Heights are from the button's top at rest, places from its middle.
- Job: the red emergency button on top of a robotic mower. Pushed 5 mm down, it moves two magnets away from sensors.
- It rises through a panel opening 58.6 x 37.6 mm, corners 6.3 mm, whose lower edge is at -18.5. It must not come out upward.
- Guide: an upright hole, 5.5 mm wide at its mouth at -29 and 5.25 mm at its floor at -42. The floor ends the travel.
- A spring, 12 mm across, stands on that floor round the guide and is 31 mm long at rest.
- Magnets: 8 mm across, 4 mm high, 19.8 mm to either side along the length, lower faces at -55.7. They pass 11.6 mm holes in a floor from -42 to -45.2. Below it, a sensor housing 27 mm wide stands between them, on a lid whose top is at -61.
- Load: 200 N down, by a gloved hand.
- Outdoors: sun, rain, frost. 100,000 a year.

The button has to slide without jamming, stay captive and carry 200 N.

I mould it in red ASA, which stands the sun, as a cap with 2 mm walls. A rim 2 mm wider all round catches under the panel. The top edge slopes in over its last 4 mm.

A middle stem runs in the guide and ends 5 mm above its floor, so it sets the travel and takes the push: 200 N on 4.8 mm is 11 MPa. Three crossing ribs, 1.2 mm thick, tie the stem to the cap. They are cut back in the middle to form the spring's seat at -11.

Two legs, 10.4 mm across at the foot, carry the magnets in pockets open downward, each with a step to seat on. The pockets are 8.2 mm wide, so the magnets are glued in. With the button pressed, the legs end at -60.7, 0.3 mm above the lid, so the stem lands first. Above the step the legs are cored right up to the cap, which keeps their walls under 3 mm. Everything draws straight down, so the mould needs no slides.

CAD program (build123d, mm):

```python
"""Stop button. Heights are from the ground under the mower: the button's top, the brief's zero, is at 264."""

import math
from build123d import *

DRAFT = 1.0
CORE_DRAFT = 0.55
TRAY_Z = 222  # floor of the well under the top panel
STOP = (58, 37, 6)
STOP_TOP = 264
STOP_TRAVEL = 5
STOP_MAGNET, STOP_LEG_X, STOP_LEG_D, STOP_LEG_Z = (8, 4), 19.8, 10.4, 208.3  # the sensors see 9 mT at rest and a reversed field when it is pressed
STOP_STEM = 4.8
STOP_CATCH = 245.5
STOP_SPRING = dict(wire=0.9, outer=12, active_coils=9, free_length=43)
STOP_RIB, STOP_SEAT = (1.2, 11), STOP_TOP - 11  # the ribs in the button: thickness, depth; where the spring bears on them


def lean(depth, angle=DRAFT):
    """What a drafted face loses over its depth."""
    return abs(depth) * math.tan(math.radians(angle))


def both(points):
    """Each place and its mirror image across the centre line."""
    return [(side * p[0], *p[1:]) for p in points for side in ((1, -1) if p[0] else (1,))]


def outline(points, corner=0, plane=Plane.XY):
    """A polygon on a plane; corner is one radius, or one for each point."""
    face = Face(Wire.make_polygon([(*p, 0) for p in points]))
    for point, r in zip(points, corner if isinstance(corner, (list, tuple)) else [corner] * len(points)):
        if r:
            face = face.fillet_2d(r, [face.vertices().sort_by_distance((*point, 0))[0]])
    return plane * face


def oblong(size, z=0, at=(0, 0), grow=0):
    """A rectangle (width, length, corner) with round corners, at height z."""
    w, l = size[0] / 2 + grow, size[1] / 2 + grow
    return Pos(*at[:2], z) * outline([(-w, -l), (w, -l), (w, l), (-w, l)], max(size[2] + grow, 0.3))


def stack(*faces):
    """A solid that runs straight from each outline to the next."""
    return Solid.make_loft([f.outer_wire() for f in faces], ruled=True)


def slab(size, z0, z1, at=(0, 0), grow=0, draft=DRAFT):
    """An oblong block that has its size at z0 and narrows toward z1."""
    return stack(oblong(size, z0, at, grow), oblong(size, z1, at, grow - lean(z1 - z0, draft)))


def peg(d, z0, z1, at=(0, 0), draft=CORE_DRAFT):
    """A round boss or hole that is d across at z0 and narrows toward z1."""
    plane = Plane((*at[:2], z0), z_dir=(0, 0, z1 - z0), x_dir=(1, 0, 0))
    if not draft:
        return Solid.make_cylinder(d / 2, abs(z1 - z0), plane)
    return Solid.make_cone(d / 2, d / 2 - lean(z1 - z0, draft), abs(z1 - z0), plane)


STOP_LEGS = both([(STOP_LEG_X, 0)])
STOP_FOOT, STOP_WALL = STOP_CATCH - 2, 2

knee, under, (d, high) = STOP_TOP - 4, STOP_TOP - STOP_WALL, STOP_MAGNET
body, (thick, deep) = stack(oblong(STOP, STOP_FOOT), oblong(STOP, knee, grow=-0.2), oblong(STOP, STOP_TOP, grow=-3.5)), STOP_RIB
ribs = [Rot(0, 0, 60 * k) * slab((2 * STOP[0], thick, 0.3), under - deep, under + 0.5, draft=-CORE_DRAFT) & slab(STOP, STOP_FOOT, STOP_TOP, grow=-1) for k in range(3)]
with BuildPart() as button:
    add(body)
    add(slab(STOP, STOP_FOOT, STOP_CATCH, grow=2))  # the rim that catches under the panel
    add(stack(oblong(STOP, STOP_FOOT, grow=-STOP_WALL), oblong(STOP, knee - 0.8, grow=-STOP_WALL - 0.2), oblong(STOP, under, grow=-4.4)), mode=Mode.SUBTRACT)
    add([(rib & body) - peg(STOP_SPRING["outer"] + 0.8, STOP_FOOT, STOP_SEAT) for rib in ribs])
    add(peg(STOP_STEM, TRAY_Z + STOP_TRAVEL, under + 0.5, draft=-CORE_DRAFT))
    add([peg(STOP_LEG_D, STOP_LEG_Z, under + 0.5, at, -CORE_DRAFT) for at in STOP_LEGS])
    add([peg(d + 0.2, STOP_LEG_Z, STOP_LEG_Z + high, at) + peg(d - 1, STOP_LEG_Z + high, under, at) for at in STOP_LEGS], mode=Mode.SUBTRACT)

result = button.part
```
